- The upright pivot on which a floor scrubber's trailing squeegee swings 30° to each side.
- Heights are measured down from the underside of the steel chassis plate, which is 5 mm thick. The pin is welded to it at a hole of 20.3 mm, and nothing may stand above its upper face.
- Two flanged composite bushes of 20.06 mm bore turn on the pin. Over their flanges, 30 mm across, they reach from 46.5 to 145.5 mm.
- From 33 to 41 mm down, a tie plate is welded round the pin. Its hole is cut to suit.
- A washer of 30 mm and an M8 bolt keep the swing arm from dropping off. The arm must still turn freely.
- Worst load: a snag pulls the squeegee back with 700 N at floor level, 240 mm down.
- Sprayed with dirty water. 500 a year.

The bushes need a bare, smooth journal in dirty water, so paint or plain steel is out. The pin is turned from stainless 304, and only its welded upper part is powder-coated.

The journal is 19.96 mm, which leaves 0.1 mm in the bushes. Above it the pin steps up to 30 mm, and the shoulder gives the upper bush's flange its full face to run on. The weakest section lies just under that shoulder: 700 N × 193.5 mm = 135 N m, or 173 MPa, against a yield of about 205. The thick part sees only 53 MPa at the tie plate.

The journal is 99.3 mm long and the bushes span 99.0. The washer therefore clamps on the pin's end, and the arm keeps 0.3 mm of play. The M8 hole is 22 mm deep. At the top, a 20 mm spigot, 4.5 mm long, centres the pin in the chassis plate and ends below its upper face.

CAD program (OpenSCAD, mm):

```openscad
// Swing pin. z runs up from its lower end, which lies 145.8 mm below the chassis plate's underside.
//
// CHASSIS_Z (that underside) and SWING_TUBE (the ends of the tube that holds the bushes) are heights over the floor.

$fn = 96;

PLATE = 5;
CHASSIS_Z = 240;
END_HOLE = 22;
SWING_TUBE = [96, 192];
SWING_PIN_D = 30;

SWING_PIN_LONG = SWING_TUBE[1] - SWING_TUBE[0] + 3.3;

long = SWING_PIN_LONG;
r = SWING_PIN_D / 2;
collar = CHASSIS_Z - SWING_TUBE[0] + 1.8;

module pin() {
    rotate_extrude()
        polygon([
            [4, 0], [9, 0], [9.98, 1], [9.98, long],
            [r, long], [r, collar],
            [10, collar], [10, collar + PLATE - 0.5], [0, collar + PLATE - 0.5],
            [0, END_HOLE], [4, END_HOLE]
        ]);
}

pin();
```
